Four small fittings join a sheet-metal console to the flat deck of a cart. The console's sides lean inward at 45 degrees, and each fitting sits in the corner behind such a side.

Datum: the line where the console's inner face meets the deck's top, and the fitting's middle along it. The console is 2 mm sheet with two 4.5 holes at ±12.5, 15 up the slope. The deck is 3 mm sheet with two 4.5 holes at ±20, 22 in from the line. Screws come from outside the console and from under the deck. At one place a cable grommet ends 28 from the fitting's middle.

The console comes off for service, so the threads see repeated use. Someone may lift the cart's front by it: allow 200 N on one fitting. Quantity: 120 a year.

Each block needs two faces at 45 degrees and threads in both. A 6063 strip with a bevel machined along it gives the faces over its whole length, so each piece needs only a saw cut and a drilling jig. Solid metal also gives longer threads than a folded tab, which matters for screws that are often undone.

The section is 28 wide and 18 high, with the bevel rising from a small 2 mm toe that stays clear of the corner. A length of 52 leaves 2 to the grommet.

The M4 threads are 8 deep from the slope and 10 deep from the foot. Seen from the end, the two sets of holes come close, but they are staggered by 7.5 along the block, so at least 3.5 of metal stays between them. The same piece fits all four places.

CAD program (CadQuery, mm):

```python
"""Console cleat."""

import cadquery as cq

CLEAT_L = 52
CLEAT_W = 30
CLEAT_H = 18
CLEAT_SCREW_PITCH, CLEAT_SCREW_UP, CLEAT_FOOT_PITCH, CLEAT_FOOT_IN = 25, 15, 40, 22
COARSE = {3: 0.5, 4: 0.7, 5: 0.8, 6: 1, 8: 1.25, 10: 1.5, 16: 2}


def blind_thread(plane, spots, d, tapped, drilled):
    """Tapped holes from the plane along its normal, with their core holes and drill points."""
    core = tap_drill(d)
    hole = (
        cq.Workplane("XZ")
        .polyline([
            (0, 0),
            (d / 2, 0),
            (d / 2, tapped),
            (core / 2, tapped),
            (core / 2, drilled),
            (0, drilled + 0.3 * core),
        ])
        .close()
        .revolve(360, (0, 0, 0), (0, 1, 0))
        .val()
    )
    return cq.Workplane(plane).pushPoints(spots).eachpoint(lambda loc: hole.moved(loc), True)


def tap_drill(d):
    return round(d - COARSE[d] + 0.01, 1)


CLEAT_SCREWS = [(x * CLEAT_SCREW_PITCH / 2, CLEAT_SCREW_UP) for x in (-1, 1)]
CLEAT_FEET = [(x * CLEAT_FOOT_PITCH / 2, CLEAT_FOOT_IN) for x in (-1, 1)]
CLEAT_SECTION = [(2, 0), (CLEAT_W, 0), (CLEAT_W, CLEAT_H), (CLEAT_H, CLEAT_H), (2, 2)]
CLEAT_TAPS = {"slope": (8, 10.5), "foot": (10, 13)}  # tapped, drilled

SLOPE = cq.Plane(origin=(0, 0, 0), xDir=(1, 0, 0), normal=(0, 1, -1))

cleat = (
    cq.Workplane("YZ")
    .polyline(CLEAT_SECTION)
    .close()
    .extrude(CLEAT_L / 2, both=True)
    .cut(blind_thread(SLOPE, [(x, -y) for x, y in CLEAT_SCREWS], 4, *CLEAT_TAPS["slope"]))
    .cut(blind_thread(cq.Plane.XY(), CLEAT_FEET, 4, *CLEAT_TAPS["foot"]))
)

result = cleat
```
